- Keeps hot blocks at a set distance from the cool steel that carries them.
- Gap to fill: 16 mm, between a flat steel face and either a steatite washer (12 mm outside, 6.4 bore) or an aluminium sink with a 6.2 mm hole.
- An M5 screw passes through and clamps the stack with up to 5 kN.
- Hot side: up to 300 °C at the worst place; cool side about 50 °C.
- Little heat should leak through, as the blocks have to stay evenly hot.
- 3,000 a year.

Heat leak picks the material. A tube 10 mm outside and 5.5 inside has 55 mm² of section. Over 16 mm and 250 K, stainless 304 passes about 14 W, even before the steatite washer is counted. Mild steel would pass about three times as much.

The same section carries the screw: 5 kN on 55 mm² is 91 N/mm². Soft 304 yields at about 200 N/mm² cold but only about 110 at 300 °C, so it holds even there, with about a fifth in hand. The 10 mm outside also stays within the 12 mm washer, so it doesn't load the brittle rim.

The bore is the usual clearance for M5. With no steps or threads, the piece is drilled and parted off 10 mm bright bar, and only its 16 mm length needs care.

CAD program (OpenSCAD, mm):

```openscad
// Block spacer.

$fn = 96;

CLEAR_M5 = 5.5;  // ISO 273 clearance hole
HOLD_GAP = 20;
BLOCK_SPACER_D = 10;
INSULATOR_T = 4;
MOUNT_L = HOLD_GAP - INSULATOR_T;  // the gap that the spacer fills

outer = BLOCK_SPACER_D;
bore = CLEAR_M5;
length = MOUNT_L;
eps = 0.01;

difference() {
    cylinder(d = outer, h = length);
    translate([0, 0, -eps])
        cylinder(d = bore, h = length + 2 * eps);
}
```
